Behind the plunger of a lathe chuck, something must trap a rotating draw nut and pass its 23.2 kN pull into the plunger. The plunger's rear seat is the datum: a recess of 111.08 mm diameter, 2 mm deep, with six M6 threads on a 90 mm circle at 45, 90, 135, 225, 270 and 315 degrees. The nut has a 66 mm barrel and, ahead of the datum, a 70 mm collar. At 0 and 180 degrees two wedges 30 mm wide pass rearward, from 39 mm radius outward. With the plunger forward, a fixed plate with a 102 mm opening lies 28.5 mm behind the datum, and travel must end on it after 17.5 mm. The part also houses a sprung 4 mm ball that presses on the barrel. Make 600 a year.

The piece is a clamp, a travel stop and a housing for the ball. A turned ring of 42CrMo4, used as sold, covers all three.

The stop fixes its thickness: 28.5 - 17.5 = 11 mm. At 111 mm outside it centres in the recess and overlaps the plate's opening by about 4 mm, except at the notches. The bore is 66.4 mm, so the barrel turns freely and the collar is caught.

Two notches 36 mm wide, starting 38 mm from the axis, let the wedges through; their corners are R5. They leave only 4.8 mm beside the bore, the ring's narrowest place.

Six M6 screws share the pull at 3.9 kN each. The collar pulls inside their circle, and prying on the rim can raise this to about 8 kN, well below a class 12.9 screw's 19.5 kN proof load. The heads sit 6.5 mm deep, below the stop face. A radial hole at mid-thickness, tapped M5 at its outer end, takes ball, spring and set screw.

CAD program (FreeCAD, mm):

```python
"""Retaining ring."""

import FreeCAD as App
import Part
from FreeCAD import Vector
import math

ROOM = 0.4  # between faces that only pass each other
EDGE = 0.5  # chamfer on both edges of the rim and the bore's front edge
CORE = {4: 3.3, 5: 4.2, 6: 5, 8: 6.8, 10: 8.5, 12: 10.2}
CLEAR = {5: 5.5, 6: 6.6, 12: 13.5}
RING_D = 111
RING_T = 11
NOTCH_W, NOTCH_X, NOTCH_R = 36, 38, 5  # the wedges pass through the ring
RING_SCREW = 6
RING_PCD = 90
RING_ANGLES = (45, 90, 135, 225, 270, 315)
M6_SINK_D, M6_SINK = 11, 6.5
BARREL_D = 66
DETENT_ANGLE = 67.5
SET_SCREW = 5
SET_SCREW_TAP = 8
DETENT = App.Placement(
    Vector(0, 0, -RING_T / 2),
    App.Rotation(Vector(0, 0, 1), DETENT_ANGLE) * App.Rotation(Vector(0, 1, 0), 90),
)  # z points outward


def circle_of(pcd, angles, z=0):
    return [Vector(pcd / 2 * math.cos(math.radians(a)), pcd / 2 * math.sin(math.radians(a)), z)
            for a in angles]


def turned(outline):
    """The blank that an outline of (radius, z) sweeps."""
    points = [Vector(x, 0, z) for x, z in outline]
    face = Part.Face(Part.makePolygon(points + points[:1]))
    return face.revolve(Vector(0, 0, 0), Vector(0, 0, 1), 360)


r, bore = RING_D / 2, (BARREL_D + ROOM) / 2
ring = turned([(bore, -RING_T), (r - EDGE, -RING_T), (r, EDGE - RING_T), (r, -EDGE), (r - EDGE, 0),
               (bore + EDGE, 0), (bore, -EDGE)])

notch = Part.makeBox(NOTCH_W, NOTCH_W, RING_T, Vector(NOTCH_X, -NOTCH_W / 2, -RING_T))
notch = notch.makeFillet(NOTCH_R, [e for e in notch.Edges if e.BoundBox.ZLength > RING_T / 2])
ring = ring.cut(notch)
ring = ring.cut(notch.rotated(Vector(0, 0, 0), Vector(0, 0, 1), 180))

for place in circle_of(RING_PCD, RING_ANGLES, -RING_T):
    ring = ring.cut(Part.makeCylinder(CLEAR[RING_SCREW] / 2, RING_T, place))
    ring = ring.cut(Part.makeCylinder(M6_SINK_D / 2, M6_SINK, place))

core = Part.makeCylinder(CORE[SET_SCREW] / 2, r)
thread = Part.makeCylinder(SET_SCREW / 2, SET_SCREW_TAP, Vector(0, 0, r - SET_SCREW_TAP))
for hole in (core, thread):
    ring = ring.cut(hole.transformed(DETENT.toMatrix()))

result = ring
Part.show(result)
```
